Could you draw the block that carries the suction cup on a robot's tool? It stands on a rotary union 16 mm high with an end face 36 across. Two M4 holes run through the union at ±12 mm from its centre, into threads 11 deep in the plate below. Vacuum leaves the union's middle through a 5 mm hole, and the joint must be tight.

The cup has an M6 nipple, 7 long, with its own sealing ring and a 12 mm hexagon. Its seat should be 25 to 45 mm beyond the union, so that the hose fitting stays clear of neighbouring blocks.

Blocks weigh up to 1 kg; reckon with 30 N in fast moves, and with knocks. Fitters change cups often. The air holds plastic dust and oil mist. 1,500 a year.

A 36 mm square block covers the union's face, and 32 mm of length puts the cup within the range asked for.

The air way is a straight 5 mm hole, drilled from the cup's end, where it opens into the M6 thread. At the union's end a recess 10.2 across and 1.5 deep takes a 2 mm O-ring, squeezed by a quarter.

The same two M4 screws hold post and union. Their counterbores are 22 deep, which leaves 10 under the heads: 10 + 16 + 9 makes an M4 × 35 with 9 in the plate. The heads lie out of the cup's way.

The loads are slight, but the M6 thread sees many cup changes and the corners take knocks, so I choose 7075-T6. Sawn square bar needs little milling, and no casting tool has to be paid for.

The part in FreeCAD (millimetres):

```python
"""Tool post."""

import FreeCAD as App
import Part
from FreeCAD import Vector

CLEARANCE = {3: 3.4, 4: 4.5, 5: 5.5, 6: 6.6, 8: 9, 10: 11, 12: 13.5, 14: 15.5, 16: 18}  # ISO 273, medium; M16 is 0.5 wider than the 17.5 given there
COUNTERBORE = {3: 6.5, 4: 8, 5: 10, 6: 11}  # DIN 974-1

O_RING = 2
TOOL_POST_SIDE = 36
TOOL_POST_L = 32
POST_SCREWS = [(0, -12), (0, 12)]
POST_RING = 6  # the O-ring that seals the air way against the rotary union


def drilled(x, y, z, d, depth):
    """A cutter for a hole that goes down from a point."""
    return Part.makeCylinder(d / 2, depth, Vector(x, y, z - depth))


def cleared(spots, z, size, depth, sunk):
    """Clearance holes for screws of that size."""
    holes = []
    for x, y in spots:
        holes.append(drilled(x, y, z, CLEARANCE[size], depth))
        holes.append(drilled(x, y, z, COUNTERBORE[size], sunk))
    return holes


post = Part.makeBox(TOOL_POST_SIDE, TOOL_POST_SIDE, TOOL_POST_L,
                    Vector(-TOOL_POST_SIDE / 2, -TOOL_POST_SIDE / 2, 0))
post = post.makeFillet(2, [e for e in post.Edges if e.BoundBox.ZLength > TOOL_POST_L / 2])

POST_RING_SEAT = Part.makeCylinder((POST_RING + 2 * O_RING + 0.2) / 2, 0.75 * O_RING)
POST_HOLES = cleared(POST_SCREWS, TOOL_POST_L, 4, TOOL_POST_L, sunk=22)
POST_AIR_WAY = drilled(0, 0, TOOL_POST_L, 5, TOOL_POST_L)
POST_CUP_THREAD = drilled(0, 0, TOOL_POST_L, 6, 9)

for cutter in [POST_RING_SEAT, *POST_HOLES, POST_AIR_WAY, POST_CUP_THREAD]:
    post = post.cut(cutter)

result = post.removeSplitter()
Part.show(result)
```
